A connecting rod's upper eye turns on a steel eccentric bush in a 200 kN press. A renewable bearing surface is wanted between the two.

- Rod eye: ductile iron, bore 134 mm, 72 mm wide.
- Bush: hardened and ground, 119.9 mm across, turning right round 160 times a minute. Running play 0.1 mm.
- Steel shoulders turn with the bush, 36.2 mm in front of the eye's middle and 37 mm behind it.
- Load: 200 kN at each stroke, about 280 kN in an overload, against the eye's lower side. Between blows the ram hangs from the upper side.
- Oil comes from a hand pump, twice a shift, through a 5 mm hole at the top of the eye, in the middle of its width. Some of it must flow on into a 14 mm way at the bottom, which feeds a ball joint.
- Yearly need: 60.

At worst the bearing sees 280 kN / (120 x 72 mm) = 32 N/mm², and it slides at 3.14 x 0.12 m x 160/60 = 1.0 m/s with little oil. I choose CuSn12, a hard tin bronze, turned as a plain sleeve with a 7 mm wall. It fills the eye's full 72 mm, because every millimetre of width lowers the pressure.

The outside is 134.09 mm, a press fit in the 134 mm eye, with a 3 mm long lead-in at one end. Pressing closes the bore by about 0.07 mm. It is therefore made 120.07 mm, and 0.1 mm of play remains on the bush.

The oil pocket lies at the top, which carries only the hanging ram. It is 1.5 mm deep and 48 mm long, and a 12 mm land closes each end, so the oil stays in instead of running out at the sides. The loaded lower side is broken only by a 5 mm hole, which passes oil on to the ball joint.

CAD program (FreeCAD, mm):

```python
"""Rod liner. The origin is the eye's middle; x points up, z runs to the rear."""

import FreeCAD as App
import Part
from FreeCAD import Vector

X = Vector(1, 0, 0)
Z = Vector(0, 0, 1)
BUSH_D = 120
LINER_D = 134
EYE_W = 72
OIL_DEEP = 1.5
OIL_HOLE, OIL_POCKET_D, OIL_LAND = 5, 40, 12  # a pocket's curve, and the land that closes each of its ends
TIGHT = 0.09
CLOSE_IN = 0.07  # a bronze bush is bored larger by what pressing it in takes back


def lathe(corners):
    """Revolves corners (r, z) about Z."""
    points = [Vector(0, r, z) for r, z in corners]
    profile = Part.Face(Part.makePolygon(points + points[:1]))
    return profile.revolve(Vector(0, 0, 0), Z, 360)


r, out, half = (BUSH_D + CLOSE_IN) / 2, (LINER_D + TIGHT) / 2, EYE_W / 2
liner = lathe([(r + 1, -half), (out, -half), (out, half - 3), (out - 1, half), (r + 1, half), (r, half - 1), (r, 1 - half)])

# A pocket in the bore, toward the side that carries no load. It is closed at both ends, and has a feed hole.
start = X * ((BUSH_D - OIL_POCKET_D) / 2 + OIL_DEEP) + Z * (OIL_LAND - half)
pocket = Part.makeCylinder(OIL_POCKET_D / 2, EYE_W - 2 * OIL_LAND, start, Z)
pocket.rotate(start, Z, 180)  # keeps the cylinder's seam out of the pocket
feed = Part.makeCylinder(OIL_HOLE / 2, BUSH_D, Vector(0, 0, 0), X)
outlet = Part.makeCylinder(OIL_HOLE / 2, BUSH_D, Vector(0, 0, 0), -X)  # the oil goes on to the ball

result = liner.cut(pocket).cut(feed).cut(outlet).removeSplitter()
Part.show(result)
```
